- Joins a drone's leg to its landing skid, at right angles.
- Datum: where the two tubes' axes cross.
- Leg: carbon tube, 25 mm outside and 23 inside. It ends 11.3 mm from the datum and has a 2.9 mm cross hole at 34 mm.
- Skid: carbon tube, 16 mm outside, running straight through. Its 2.9 mm cross hole is 18 mm along from the datum.
- Both holes run square to the plane of the two tubes, for M2.5 bolts.
- A hard landing puts 124 N along the leg and 110 N across it, square to the skid.
- Tubes must be replaceable in the field.
- Stones, dust and dry grass; 20 a year.

Two crossing sockets with an inner web would be awkward to mill, and 20 a year don't pay for a mould, so the tee is powder-printed in PA12. The nylon is tough against stones.

- The skid's sleeve is 45 mm long, 20 mm outside, with a 16.3 mm bore.
- The leg's cup is 29 mm outside and 30.7 mm deep, with a 25.3 mm bore. A cone blends it into the sleeve, so the 110 N side load meets no thin neck.
- The leg stands on a floor at least 3.2 mm thick: 124 N on the tube's 75 mm² end is 1.6 MPa.
- A 7 mm web rises inside the leg and carries its bolt along the tube's whole width, so the 1 mm carbon wall isn't the bolt's only support.
- Bosses of 7 mm give bolt heads and nuts flat seats.

Two bolts free both tubes, once a cushion is pulled off the skid. Chamfered mouths help them in.

The model, in build123d:

```python
"""Tee."""

import math
from build123d import *

def cos(angle):
    return math.cos(math.radians(angle))


UP = (Align.CENTER, Align.CENTER, Align.MIN)
CUT = Mode.SUBTRACT
FLIP = Rot(180, 0, 0)
TO_Y = Rot(-90, 0, 0)
FROM_Y = Rot(90, 0, 0)
TO_X = Rot(0, 90, 0)
LEAD_IN = 0.3


def lead_ins(d, *mouths, size=LEAD_IN):
    """Chamfers the mouths of a bore; each mouth's z points into it."""
    with Locations(*mouths):
        Cone(d / 2 + size, d / 2, size, align=UP, mode=CUT)


def both_ends(length):
    """The mouths of a bore along y through the origin."""
    return Pos(0, -length / 2, 0) * TO_Y, Pos(0, length / 2, 0) * FROM_Y


M25_CLEAR = 2.9
LEG_Z = 362
SPLAY = 15
LEG_D, LEG_WALL, LEG_TUBE_L, LEG_SEAT_Z = 25, 1, 320, -30
SKID_D = 16
CUSHION_D = 26
LEG_L = (LEG_Z - CUSHION_D / 2) / cos(SPLAY)
TUBE_PLAY = 0.3
TEE_L, TEE_SKID_D, TEE_LEG_D, TEE_H = 45, 20, 29, 42
TEE_SEAT_Z = LEG_L + LEG_SEAT_Z - LEG_TUBE_L
TEE_BOLT_Z, TEE_BOLT_Y, TEE_BOSS_D, TEE_WEB = 34, 18, 7, 7  # the web inside the leg bears its bolt
LEG_GRIP, SKID_GRIP = 31.4, 21.4  # over the bosses
LEG_BOLT, SKID_BOLT = Pos(0, 0, TEE_BOLT_Z) * TO_X, Pos(0, TEE_BOLT_Y, 0) * TO_X  # z toward the head

with BuildPart() as tee:
    Cylinder(TEE_SKID_D / 2, TEE_L, rotation=(90, 0, 0))
    chamfer(tee.edges().filter_by(GeomType.CIRCLE), 0.6)
    with BuildSketch(Plane.XZ):
        Polygon((0, -2), (TEE_SKID_D / 2 - 1, -2), (TEE_LEG_D / 2, TEE_SEAT_Z + 1), (TEE_LEG_D / 2, TEE_H - 0.6), (TEE_LEG_D / 2 - 0.6, TEE_H), (0, TEE_H), align=None)
    revolve(axis=Axis.Z)
    with Locations(LEG_BOLT):
        Cylinder(TEE_BOSS_D / 2, LEG_GRIP)
    with Locations(SKID_BOLT):
        Cylinder(TEE_BOSS_D / 2, SKID_GRIP)
    with Locations((0, 0, TEE_H)):
        Hole((LEG_D + TUBE_PLAY) / 2, TEE_H - TEE_SEAT_Z)
    lead_ins(LEG_D, Pos(0, 0, TEE_H) * FLIP, size=0.7)
    with BuildSketch(Plane.XY.offset(TEE_SEAT_Z)):  # web inside the leg
        Circle((LEG_D - 2 * LEG_WALL - TUBE_PLAY) / 2)
        Rectangle(LEG_D, TEE_WEB, mode=Mode.INTERSECT)
    extrude(amount=TEE_BOLT_Z + 5 - TEE_SEAT_Z)
    with Locations(Plane.XZ):
        Hole((SKID_D + TUBE_PLAY) / 2)
    lead_ins(SKID_D, *both_ends(TEE_L), size=0.6)
    with Locations(LEG_BOLT, SKID_BOLT):
        Hole(M25_CLEAR / 2)

result = tee.part
```
